- Two of these clamp the film and electrodes of an electrostatic earpiece. One drawing must serve front and back, the second turned over about the y axis. 960 a year.
- Datum: centre of the face toward the film; angles from x.
- Electrode: a 39 x 0.5 mm disc. Its surface must lie level with the face within 0.02 mm. Its tag, 3 mm wide, runs out at -66° to radius 26.8 and steps back to 1.3 mm below the face.
- A 0.3 mm spacer ring, 42 to 46 mm, bears on the face. Its ears, 6 mm wide, reach out round the screws to radius 26.5. In one half its 3 mm tag is soldered at radius 25.3, -90°.
- Four M2 screws at radius 23.5, at 45° and every 90°. They are nylon, since they pass through the live ring.
- Leads 1 mm thick leave backward at radius 25.3, at -66°, -90° and -114°.
- Cup: 56 mm inside, with three 4.6 mm posts at radius 26.5 (90°, 210°, 330°).
- 230 V bias, 300 V signal; up to 95% humidity.

The half must insulate and stay flat under its screws. Phenolic laminate, 2.5 mm thick, does both. It is milled in one set-up, because the face and the electrode's seat have to agree within 0.02 mm.

The seat is 39.4 mm across and 0.5 mm deep, so the electrode ends level with the face. A 36 mm bore lets the sound through and leaves 1.5 mm of land under the electrode's edge.

A channel 4 mm wide and 1.5 mm deep takes the tag below the live ring, and a like well takes the ring's own joint. That leaves 1 mm of laminate behind them. The three lead holes are 1.3 mm and lie symmetrically about the y axis, so a half turned over still lines up.

The outside is 55.4 mm, with 5.2 mm notches that fit round the posts and centre the half. The screw holes are 2.2 mm, with 3.1 mm of laminate outside them, so that it doesn't crack.

CAD program (CadQuery, mm):

```python
"""Capsule half. z = 0 is the face that bears on the ring. Two like halves make a capsule."""

from math import cos, radians, sin
import cadquery as cq

SEAT_PLAY = 0.2  # all round the electrode in its milled seat
SCREW_R = 26.5
SCREW_ANGLE = 90
CAPSULE_D = 55.4
CAPSULE_BORE = 36
HALF_T = 2.5
NOTCH_W = 5.2  # round the cup's bosses
BOLT_HOLE = 2.2
BOLT_R = 23.5  # over 2 d from the laminate's rim, bore and notches, so that it doesn't crack
STATOR_D = 39
STATOR_T = 0.5
TAG_W = 3
TAG_END = 26.8
TAG_ANGLE = 24
EYE_R = TAG_END - TAG_W / 2
CHANNEL_W, CHANNEL_DEEP, LEAD_HOLE = 4, 1.5, 1.3  # tags and joints lie between the halves, in channels open at the rim; only the leads come out


def polar(r, angle):
    return r * cos(radians(angle)), r * sin(radians(angle))


STATOR_PLACE = (0, 0, TAG_ANGLE - 90)  # in its capsule half
LEAD_HOLES = [polar(EYE_R, way * TAG_ANGLE - 90) for way in (1, -1, 0)]  # rear stator, front stator, bias

half = (
    cq.Workplane("XY")
    .circle(CAPSULE_D / 2)
    .circle(CAPSULE_BORE / 2)
    .extrude(HALF_T)
    .polarArray(SCREW_R + NOTCH_W, SCREW_ANGLE, 360, 3)
    .slot2D(3 * NOTCH_W, NOTCH_W)
    .cutBlind(HALF_T)
    .polarArray(BOLT_R, 45, 360, 4)
    .circle(BOLT_HOLE / 2)
    .cutBlind(HALF_T)
    .pushPoints(LEAD_HOLES)
    .circle(LEAD_HOLE / 2)
    .cutBlind(HALF_T)
)
half = half.cut(cq.Workplane("XY").circle(STATOR_D / 2 + SEAT_PLAY).extrude(STATOR_T))

# a channel for the stator's tag, and a well for the joint of the bias lead
channel = (
    cq.Workplane("XY")
    .transformed(rotate=STATOR_PLACE)
    .moveTo(CAPSULE_D / 2, 0)
    .rect(CAPSULE_D, CHANNEL_W)
    .extrude(CHANNEL_DEEP)
)
well = (
    cq.Workplane("XY")
    .pushPoints([(LEAD_HOLES[2][0], LEAD_HOLES[2][1] - CHANNEL_W)])
    .slot2D(3 * CHANNEL_W, CHANNEL_W, 90)
    .extrude(CHANNEL_DEEP)
)

result = half.cut(channel).cut(well)
```
